We need a lid for the hole under a rotary stage's spindle, to keep dust out and grease in. It carries no load, but must never touch the bench, or the stage will rock.

Take the bench as z 0, with the spindle's axis as centre. The housing has a round recess 54.4 mm across, whose roof is at z 3.3. Above it is a 34.5 mm opening. A nut 33 mm across turns in that opening, and its lower face comes down to z 2.0, below the recess's roof. Four M3 threads open in the roof on a 45 mm circle, at 0, 90, 180 and 270 degrees. The stage lives indoors, and we build 200 a year.

The nut hangs 1.3 mm below the roof that the lid seats on, so a flat disc would foul it. I turn a 54 mm disc, 3 mm thick, from 6061 bar and hollow its upper side 34.5 mm across, to a floor of 1 mm. Seated at z 3.3, the floor's upper side is at z 1.3, which leaves 0.7 mm under the nut, and the underside stays 0.3 mm off the bench.

The full 3 mm remains in the outer ring, where the screws are. Their heads are countersunk from below so that nothing stands proud; each cone is 1.7 mm deep and leaves 1.3 mm of straight hole. The holes are drilled in a jig after turning. Both rims have a 0.3 mm chamfer, which helps the disc into a recess only 0.2 mm larger all round.

The part in CadQuery (millimetres):

```python
"""Bottom cover. Z 0 is its underside, which lies 0.3 mm above the bench."""

import cadquery as cq

CLEAR = {2.5: 2.9, 3: 3.4, 4: 4.5, 5: 5.5}
SUNK_HEAD = {3: (6.72, 2), 4: (8.96, 2.5)}
BREAK = 0.3
LIP_D = 34.5
RING_PCD = 45
COVER_D = 54
COVER_T = 3
COVER_FLOOR = 1

result = (
    cq.Workplane("XY")
    .circle(COVER_D / 2)
    .extrude(COVER_T)
    .edges("%CIRCLE")
    .chamfer(BREAK)
    .faces(">Z")
    .workplane(origin=(0, 0, COVER_T))
    .hole(LIP_D, COVER_T - COVER_FLOOR)
    .faces("<Z")
    .workplane(origin=(0, 0, 0))
    .polarArray(RING_PCD / 2, 0, 360, 4)
    .cskHole(CLEAR[3], SUNK_HEAD[3][0], 90)
)
```
